In our gear hobbing machine the hob shifts along its own axis, on a slide in a channel of the head. Please design the piece that closes the channel's drive end and holds the shift screw. The slide is put in from this end.

Measure from the screw's axis, on the head's end face:
- The head offers a cheek above and one below, each from 115 to 182 mm out. They reach 84 mm toward the hob and 78 mm away from it.
- The screw support has a pilot 57 mm across and 30 mm long, and four M6 on 70 mm.
- The motor lantern is 100 mm square, with four M6 on 116 mm. Both patterns stand at 45°.
- A buffer with a 12 mm long M8 stud faces the slide, 88 mm up and 22 mm away from the hob.
- The spindle housing passes 57 mm away, on the hob's side.

The screw pushes or pulls with 2.7 kN, 8.1 kN at peak. We need 60 a year.

This is a beam across a 230 mm channel, loaded in the middle by the screw. I mill it from S235 flat bar, 128 x 344 x 30 mm, and bore the support's seat through it.

The 30 mm thickness takes the support's pilot over its full length. It is also strong enough. Between screws 297 mm apart, and with the 57 mm bore taken off the width, the peak gives 8,100 x 297 / 4 / (71 x 30² / 6) = 56 MPa.

Four M10 cap screws hold it to the cheeks, so it comes off when the slide has to go in or out. Their heads are sunk 11 mm deep.

Toward the hob the plate ends 52 mm from the screw. That backs the whole lantern, which reaches 50 mm, and leaves 5 mm to the spindle housing. The M6 holes for support and lantern are blind, and so is the buffer's M8 hole, 16 mm deep for the 12 mm stud.

CAD program (CadQuery, mm):

```python
"""Head end plate.

The origin lies on the hob's axis. The screw's axis is at x = -162, z = 0, and the head's end face at y = 460.
x points toward the hob, y along the screw and out of the head, z up.
"""

import cadquery as cq

CENTRE_DISTANCE = 85
COLUMN_X = (-1110, -545)
RAIL_TOP = 70  # of the carriage
PLATE_BOSS = (440, 40)
SLIDE_X = (COLUMN_X[1] + RAIL_TOP, -365)
HEAD_BACK = SLIDE_X[1] + PLATE_BOSS[1] + CENTRE_DISTANCE
HEAD_Y = (-460, 460)
HEAD_HALF = 182
WAY_HALF = 115
KEEPER_Z = (WAY_HALF + HEAD_HALF) / 2
V_SCREW_X = -162
BUFFER_X, BUFFER_Z = -184, 88
BUFFER_THREAD = 8
END_PLATE_X = (HEAD_BACK + 2, -110)

# flanged screw support
PILOT, SEAT = 57, 30
SUPPORT_CIRCLE, SUPPORT_DEEP = 70, 11
LANTERN_CIRCLE, LANTERN_DEEP = 116, 13
DRIVE_THREAD = 6

wide = END_PLATE_X[1] - END_PLATE_X[0]
rear = HEAD_Y[1] + SEAT

plate = (
    cq.Workplane("XY")
    .box(wide, SEAT, 2 * (HEAD_HALF - 10))
    .edges("|Y")
    .fillet(8)
    .translate((sum(END_PLATE_X) / 2, HEAD_Y[1] + SEAT / 2, 0))
)

# buffer seat, from the front
plate = (
    plate.copyWorkplane(cq.Workplane("XZ", origin=(BUFFER_X, HEAD_Y[1], BUFFER_Z)))
    .pushPoints([(0, 0)])
    .hole(BUFFER_THREAD, 2 * BUFFER_THREAD)
)

# The pilot bore and tapped holes for the drive
drive = cq.Workplane("ZX", origin=(V_SCREW_X, rear, 0))
plate = plate.copyWorkplane(drive).pushPoints([(0, 0)]).hole(PILOT)
plate = (
    plate.copyWorkplane(drive)
    .polarArray(SUPPORT_CIRCLE / 2, 45, 360, 4)
    .hole(DRIVE_THREAD, SUPPORT_DEEP)
)
plate = (
    plate.copyWorkplane(drive)
    .polarArray(LANTERN_CIRCLE / 2, 45, 360, 4)
    .hole(DRIVE_THREAD, LANTERN_DEEP)
)

# end plate screws, M10
plate = (
    plate.copyWorkplane(cq.Workplane("ZX", origin=(0, rear, 0)))
    .pushPoints([(z, x) for x in (-215, -135) for z in (-KEEPER_Z, KEEPER_Z)])
    .cboreHole(11, 18, 11)
)

result = plate
```
